- Job: holds two lift-out hoppers on a coffee machine's roof. Staff release both by hand once the front door is open; the shut door must prevent release.
- Datum: x from the middle, y back from the cabinet's front edge, z up from the roof.
- Each hopper (centres x = ±95) has two hooks at y 134 to 150. Their toes, top at z 8.2, cover x 36.7 to 42 and 148 to 153.3 on each side. The hooks' legs stand just outside these ranges.
- Roof rails at x ±42 and ±148 end at z 8.5; the cover's underside is at z 11. The cover has openings over the hooks from y 133.4.
- Kerbs hang from the cover at x ±(45.5 to 144.5), from y 28 back.
- Two 8.2 mm cover bosses stand at x ±151, y 10.
- The shut door's inner face is at y −4.
- Load: 100 N upward on one hopper, shared by two hooks.
- Damp, with coffee dust. 4,000 a year.

One flat slide can serve all four hooks. It is 2 mm stainless 304, laser-cut and folded, which suits the damp and needs no tool. It lies on the rails with 0.5 mm free above.

Four prongs, each 7.4 mm wide, reach to y 147 and cover 13 mm of each hook's length. Pulling the slide 14 mm forward brings the tips to y 133, clear of the hooks. The forks are open at the back, so they pass round the kerbs with 0.8 mm at each side.

Slots 8.8 mm wide run on the two bosses, and their ends set the stroke. A 50 mm wide finger tab folds down in front of the cabinet. It stands 1.3 mm from the shut door, so the lock can't creep off the hooks.

With 50 N right at a prong's tip, 13.6 mm from the cover's edge, bending gives 138 MPa, below 304's yield of about 205 MPa.

CAD program (CadQuery, mm):

```python
"""Hopper lock. Here z counts from the table, and the roof is at z 506."""

import cadquery as cq

H = 520
COVER_SCREWS = [(s * 151, y) for s in (-1, 1) for y in (10, 172)]
DOOR_BACK = -5
HOP_X = 95
HOP_Y = 142
OPENING = (47.5, -112, 32)
KERB = 2
HOOK_X = (53, 58.5, 61)
HOOK_W = 16
SLIDE_Z = H - 5.5
SLIDE_T = 2
SLIDE_RUN = 14

near, far, tip, heel = OPENING[0] + KERB + 0.8, HOOK_X[1] - 0.8, HOP_Y - HOOK_W / 2 + SLIDE_RUN - 1, HOP_Y - HOOK_W / 2 - 2
front = HOP_Y + OPENING[1] - KERB - 1
half = [(160, 1.5), (160, heel), (HOP_X + far, heel), (HOP_X + far, tip), (HOP_X + near, tip), (HOP_X + near, front),
        (HOP_X - near, front), (HOP_X - near, tip), (HOP_X - far, tip), (HOP_X - far, heel), (30, heel), (30, front)]

slide = (
    cq.Workplane("XY", origin=(0, 0, SLIDE_Z))
    .polyline(half + [(-x, y) for x, y in half[::-1]])
    .close()
    .extrude(SLIDE_T)
)
slide = slide.edges("|Z").filter(lambda e: abs(e.Center().y - front) < 0.01).fillet(8)
slide = slide.edges("|Z and (<Y or >Y)").fillet(2)
# outer corners at the heel; the roots of the prongs stay sharp
slide = (
    slide.edges("|Z")
    .filter(lambda e: abs(e.Center().y - heel) < 0.01 and not 31 < abs(e.Center().x) < 159)
    .fillet(2)
)

# finger tab
u, top, leg = DOOR_BACK + 2.3, SLIDE_Z + SLIDE_T, SLIDE_Z - 22
bend = 2 * SLIDE_T  # outer radius
tab = (
    cq.Workplane("YZ")
    .moveTo(10, top)
    .lineTo(u + bend, top)
    .tangentArcPoint((u, top - bend), relative=False)
    .lineTo(u, leg)
    .lineTo(u + SLIDE_T, leg)
    .lineTo(u + SLIDE_T, top - bend)
    .tangentArcPoint((u + bend, SLIDE_Z), relative=False)
    .lineTo(10, SLIDE_Z)
    .close()
    .extrude(25, both=True)
)
slide = slide.union(tab)

for x, y in COVER_SCREWS[::2]:  # the cover's bosses guide and stop it
    slot = (
        cq.Workplane("XY", origin=(x, y + SLIDE_RUN / 2, SLIDE_Z))
        .rect(8.8, SLIDE_RUN + 8.3)
        .extrude(SLIDE_T)
        .edges("|Z")
        .fillet(4.3)
    )
    slide = slide.cut(slot)

result = slide
```
